The base of a robot arm carries its backup cells and a terminal plate on an upright side wall. Fitters open this place to change the cells, and it needs a cover.

Datum: the middle of the terminal plate, on the flat wall.

- The plate is 204 mm wide and 116 high. The cells stand 30 mm out from the wall.
- The wall has three M5 threads, all 75 mm below the datum: 92 mm left, 2 mm left and 88 mm right.
- The top of the base's foot lies 96 mm below the datum. The flat wall ends before that, 88 mm below the datum, at a ledge that stands 5 mm out.
- The pedestal ends 78 mm out from the wall; stay inside that.
- The cover must come off by these three screws alone, and must not rattle or tilt when knocked by hand.
- The hall has coolant mist and 10 to 40 °C.
- 3,000 a year.

All three screws lie below the box, so its top has no fixing and the lower edge must hold it upright. At 3,000 a year a mould pays, and ABS takes the knocks.

The box stands 60 mm out, with 3 mm walls. Inside the rim it clears the terminal plate by 4 mm above and 5 mm below. Top, bottom and left side lean in by 3 mm over the depth, nearly 3°, which frees it from the mould; the right side slopes much more. The front edges are rounded by 6 mm.

A 3 mm tab runs down past the screws. Left plain, it would bend like a hinge. Six ribs therefore tie it to the underside of the box, one on each side of every screw, and reach about 40 mm out from the wall along it. They are 2.2 mm thick, thinner than the wall, to limit sink marks. About 16 mm stays free between each pair for the screw head and driver.

With its rim bare on the wall, the cover would let coolant mist creep in to the cells and terminals. A closed-cell neoprene foam tape, 10 mm wide and 3 mm thick, is therefore stuck round the inside of the rim with its edge 1 mm proud, and the screws draw it against the wall. It still clears the terminal plate by 1 mm above and 2 mm below. Its ends meet at the bottom, where the least mist settles. The foam is a soft grade, as no screw holds the top: at 0.03 N/mm² it pushes the top edge outward with 258 × 3 × 0.03 = 23 N, which the ribs carry down to the screws. Where the top gives a little under that, the proud edge follows it.

The model, in CadQuery:

```python
"""Battery cover, drawn in its place on the base: x to the right as one faces the wall, y into the wall, z up.

The brief's datum, the middle of the terminal plate, is at (-8, -122, 118).
"""

import cadquery as cq

CLEAR = {3: 3.4, 4: 4.5, 5: 5.5, 6: 6.6, 8: 9, 10: 11, 12: 13.5, 16: 18}
BASE_SIDE = -122
BOX_PLAN, BOX_BOTTOM, BOX_TOP, BOX_WALL = [(-142, BASE_SIDE), (-139, -182), (90, -182), (122, BASE_SIDE)], 52, 183, 3
BOX_FLANGE, BOX_SCREWS = (-116, 96, 31), [(x, 43) for x in (-100, -10, 80)]
BOX_RIB, BOX_RIB_THICK = [(BASE_SIDE, 33), (BASE_SIDE, 57), (BASE_SIDE - 46, 57)], 2.2  # one on each side of a screw


def oblong(x0, x1, y0, y1):
    return [(x0, y0), (x1, y0), (x1, y1), (x0, y1)]


def battery_cover_body(less):
    """The cover's outside, or with less its inside."""
    (left, rim), (_, front), (knee, _), (right, _) = BOX_PLAN
    return (
        cq.Workplane("XZ", origin=(0, rim, 0))
        .polyline(oblong(left + less, right - 1.1 * less, BOX_BOTTOM + less, BOX_TOP - less))
        .close()
        .workplane(offset=rim - front - less)
        .polyline(oblong(left + 3 + less, knee - 0.6 * less, BOX_BOTTOM + 3 + less, BOX_TOP - 3 - less))
        .close()
        .loft(ruled=True)
        .edges("not >Y")
        .fillet(6 - less)
    )


base = cq.Workplane("XZ", origin=(0, BASE_SIDE, 0))

# The foam tape round the inside of the rim is stuck in after moulding, and isn't drawn
flange = base.polyline(oblong(*BOX_FLANGE, BOX_BOTTOM + 12)).close().extrude(BOX_WALL).edges("|Y").fillet(5)
cover = battery_cover_body(0).union(flange)

# The inside corners where the flange meets the underside of the box
cover = cover.edges(
    cq.selectors.BoxSelector(
        (BOX_FLANGE[0] - 1, BASE_SIDE - BOX_WALL - 0.5, BOX_BOTTOM - 0.1),
        (BOX_FLANGE[1] + 1, BASE_SIDE - 0.5, BOX_BOTTOM + 0.3),
    )
).fillet(BOX_WALL / 2)

for x in (x + side for x, _ in BOX_SCREWS for side in (-9, 9)):
    blade = base.center(x, 45).rect(BOX_RIB_THICK, 50).extrude(48, taper=0.5)
    rib = cq.Workplane("YZ", origin=(x - 5, 0, 0)).polyline(BOX_RIB).close().extrude(10).intersect(blade)
    cover = cover.union(rib)

cover = cover.cut(battery_cover_body(BOX_WALL))
cover = cover.cut(base.pushPoints(BOX_SCREWS).circle(CLEAR[5] / 2).extrude(2 * BOX_WALL, both=True))

result = cover
```
